- The touching face of a power contact in a breaker; it makes, carries and breaks the current.
- Carries up to 1200 A. It is pressed on its partner with about 80 N and must survive arcs at up to 600 V without welding shut.
- Bonded to copper: either to a fixed strap 44.45 mm wide, or to the flat nose of a moving arm 25 mm wide and about 23 mm long.
- Its partner is either an identical tip, or three tips side by side that span 24.4 mm in width and 20 mm in length.
- The two copper faces are 6 mm apart with the contacts shut, shared equally by the two tips.
- 36,000 a year.

Plain copper would oxidise and weld under an arc, so the face is silver with tin oxide. That mixture cannot be cast evenly; powder is pressed to shape and sintered, which wastes little silver.

The tip is 20 x 24 mm. That fits the arm's nose with half a millimetre to spare on each side and nearly spans the three-tip partner. It is 3 mm thick, half of the 6 mm between the copper faces. At 1200 A the bonded area of some 460 mm² carries about 2.6 A/mm².

The corners are rounded to 1 mm, and the edges of both faces have a 0.2 mm chamfer, so there are no sharp rims to crumble in the press or draw the arc. Braze hardly wets tin oxide, so a tip of one mixture throughout could come off the copper. The back is therefore a layer of fine silver, 0.4 mm of the 3 mm, pressed and sintered together with the powder; 2.6 mm of the mixture is left to face the arc.

A tip brazed on upside down would touch with fine silver and could weld shut, so the punch marks the back with a waffle of V grooves, 2 mm apart and 0.15 mm deep. They leave 0.25 mm of silver beneath them and end in the chamfer, where they let flux out without notching the sides. Braze fills them, so the whole back is still bonded. The waffle goes against the copper on strap and arm alike; for the arm the tip is turned over.

The part in CadQuery (millimetres):

```python
"""Large contact tip."""

import cadquery as cq

TIP = (20, 24, 3)
TIP_EDGE = 0.2
WAFFLE_PITCH, WAFFLE_DEPTH = 2, 0.15  # V grooves that mark the brazed back, 0.4 mm of fine silver


def make_contact_tip(length, width, thickness):
    """Drawn with its back at Z = 0."""
    tip = (
        cq.Workplane("XY")
        .box(length, width, thickness, centered=(True, True, False))
        .edges("|Z")
        .fillet(1)
        .faces("|Z")
        .edges()
        .chamfer(TIP_EDGE)
    )
    for plane, across, along in (("XZ", length, width), ("YZ", width, length)):
        grooves = (
            cq.Workplane(plane, origin=(0, 0, -WAFFLE_DEPTH))
            .rarray(WAFFLE_PITCH, 1, int(across / WAFFLE_PITCH) - 1, 1)
            .polygon(4, 4 * WAFFLE_DEPTH)  # stands on a corner; its upper one cuts the groove
            .extrude(along, both=True)
        )
        tip = tip.cut(grooves)
    return tip


result = make_contact_tip(*TIP)
```
